Eight wire-cutting blades stand on a circuit board in a metal data jack; this part insulates them, guides the wires and holds the board in. Heights are from the board, and x and z from its centre. The blades, 1.9 mm wide in x, 0.4 mm thick and 6.9 mm high, stand at x ±1.65 and ±4.05, z ±4.9. Wires with insulation up to 1.6 mm thick lie along z, with their centres at 5.35 mm. A cap presses them in and seats at 7.7 mm; its two keys reach down to 3.1 mm at x ±4.0 to ±5.25, z 0.05 to 1.55, with draft and 0.2 mm bevels that leave their ends flat from x ±4.25 to ±5.0, and it must not go on turned round. The body's room is 13 x 14 mm and 2.4 mm high, with windows in its 0.7 mm side walls at 0.1 to 1.6 mm, 2.2 mm wide about z 0. Solder joints 0.5 mm high lie at z 2.0 and 3.3. V-0 insulation; 500,000 a year.

Between live blades and an earthed shell, and with snaps to bend, I choose V-0 polycarbonate in a straight-pull moulding.

Two rows of towers enclose the blades in slits of 0.5 mm, which support them as the wires go in. Wire slots, 1.3 mm wide, flare at the top; the thickest insulation has to squeeze in. A deck 0.9 mm above the board covers the solder joints.

The sides are cut back to bars that join the rows, and a snap arm hangs from each. An arm is 1.9 mm wide and 4.25 mm long to its barb. It gives way by 0.40 mm on entry, a strain of 1.5 x 1.15 x 0.40 / 4.25² = 3.8%. That is high for a snap but happens once; it is to be tested.

Lugs fill the side of the middle opposite the keys, up to the block's top. A reversed cap lands on them 4.6 mm too high. The wire slots are cut through the rows only: run on through the lugs, they would cut their tops back to x ±5.0, just where the flats of the keys' ends stop, so bevel would meet bevel and the keys could bend and wedge in. The lugs' tops are whole and start at x ±4.57, so each key lands on its lug with 0.4 mm of flat.

The model, in FreeCAD:

```python
"""IDC block; y is the height, and the board's face is at y = 15.5 (BOARD_BACK)."""

import math

import FreeCAD as App
import Part
from FreeCAD import Vector

MOULD_DRAFT = 0.6
NOSE_W = 14.5
SIDE = NOSE_W / 2
SNAP_Y, SNAP_L, SNAP_W, SNAP_PLAY = 17.1, 1.5, 2.2, 0.15
DOOR_TOP = 10.3
BOARD_Y = 13.9
BOARD_T = 1.6
BOARD_BACK = BOARD_Y + BOARD_T
TAIL_W = 0.65
UPPER_ROW = 3.3
IDC_PITCH = 2.4
PAIR_X = 2.85
IDC_ROW = 4.9
IDC_W = 1.9
IDC_T = 0.4
IDC_XS = [pair * PAIR_X + blade * IDC_PITCH / 2 for pair in (1, -1) for blade in (1, -1)]
IDC_AT = {pin: (x, z) for z, pins in ((IDC_ROW, (1, 2, 8, 7)), (-IDC_ROW, (4, 5, 6, 3))) for pin, x in zip(pins, IDC_XS)}
FIT = 0.05
WALL = 1.15
BLOCK_X, BLOCK_END, ROW_IN, ROW_OUT, DECK_Y, DECK_X = 6.4, 23.2, 3.55, 6.9, 16.4, 4.5
BARB_H, BAR_L, POCKET_T, POCKET_END = 0.55, 2, 0.7, 19.2
WIRE_D, WIRE_MAX, WIRE_Y, WIRE_SLOT = 1.1, 1.6, 20.85, 1.3
KEY_W = 1.5
WIRE_SEAT, BARB_Y = WIRE_Y + WIRE_D / 2, SNAP_Y - SNAP_PLAY

X_AXIS, Z_AXIS = Vector(1, 0, 0), Vector(0, 0, 1)


def prism(x0, x1, z0, z1, start, end, taper=0):
    """A rectangle extruded from y = start to y = end; it narrows on its way by the draft angle taper."""
    inset = abs(end - start) * math.tan(math.radians(taper))
    low = (x0, x1, z0, z1)
    high = (x0 + inset, x1 - inset, z0 + inset, z1 - inset)
    if end < start:
        start, end, low, high = end, start, high, low
    return Part.makeWedge(
        low[0], start, low[2], high[2], high[0],
        low[1], end, low[3], high[3], high[1],
    )


def profile(points, depth):
    """An outline in x and y, extruded by depth to each side of z = 0."""
    corners = [Vector(x, y, -depth) for x, y in points]
    face = Part.Face(Part.makePolygon(corners + corners[:1]))
    return face.extrude(Vector(0, 0, 2 * depth))


def with_mirror(shape, normal):
    """The shape and its mirror image in the plane through the origin."""
    return shape.fuse(shape.mirror(Vector(0, 0, 0), normal))


def block_sides():
    side = prism(BLOCK_X - WALL, BLOCK_X, -IDC_ROW, IDC_ROW, BARB_Y, BLOCK_END, MOULD_DRAFT)
    return with_mirror(side, X_AXIS)


parting, arm = BARB_Y, SNAP_W / 2 - 0.15

# two rows of towers
lower, upper = [
    prism(-BLOCK_X, BLOCK_X, ROW_IN, ROW_OUT, parting, end, MOULD_DRAFT)
    for end in (BOARD_BACK, BLOCK_END)
]
block = with_mirror(lower.fuse(upper), Z_AXIS)

# room for the contacts' solder joints
block = block.cut(prism(-DECK_X, DECK_X, 0, UPPER_ROW + TAIL_W, BOARD_BACK, DECK_Y))
block = block.fuse(block_sides())

# each side is cut back to a bar, with a snap arm hanging from it
gap = prism(-SIDE, SIDE, arm, ROW_IN + 0.06, parting, BLOCK_END - BAR_L, MOULD_DRAFT)
block = block.cut(with_mirror(gap, Z_AXIS))

# the deck over the joints
block = block.fuse(prism(-DECK_X, DECK_X, -IDC_ROW, IDC_ROW, DECK_Y, DECK_Y + WALL))

# the barbs of the snap arms
toe = SNAP_Y - SNAP_L + 0.2
barb = profile(
    [
        (BLOCK_X - WALL, toe),
        (BLOCK_X, toe),
        (BLOCK_X + BARB_H, parting - 0.2),
        (BLOCK_X + BARB_H, parting),
        (BLOCK_X - WALL, parting),
    ],
    arm,
)
block = block.fuse(with_mirror(barb, X_AXIS))

# a pocket and a slit for each blade, widest at the mouth
for thick, end in ((POCKET_T, BOARD_BACK), (IDC_T + 2 * FIT, BLOCK_END)):
    flare = 2 * abs(end - POCKET_END) * math.tan(math.radians(MOULD_DRAFT))
    dx, dz = (IDC_W + 2 * FIT + flare) / 2, (thick + flare) / 2
    for x, z in IDC_AT.values():
        block = block.cut(prism(x - dx, x + dx, z - dz, z + dz, end, POCKET_END, MOULD_DRAFT))

# the wire slots, with lead-ins; half is one flank
half = [(WIRE_SLOT / 2, WIRE_SEAT - WIRE_MAX), (WIRE_SLOT / 2 + 0.03, BLOCK_END - 0.6), (WIRE_SLOT / 2 + 0.3, BLOCK_END)]
for x in IDC_XS:
    block = block.cut(profile([(x + u, y) for u, y in half] + [(x - u, y) for u, y in half[::-1]], DOOR_TOP))

# lugs on the -z side of the middle, to stop the cap's keys when it is turned round;
# they come after the wire slots, which would cut their tops back
lug = prism(DECK_X + FIT, BLOCK_X - WALL / 2, -KEY_W - FIT, -FIT, BLOCK_END - BAR_L, BLOCK_END, MOULD_DRAFT)
block = block.fuse(with_mirror(lug, X_AXIS))

result = block.removeSplitter()
Part.show(result)
```
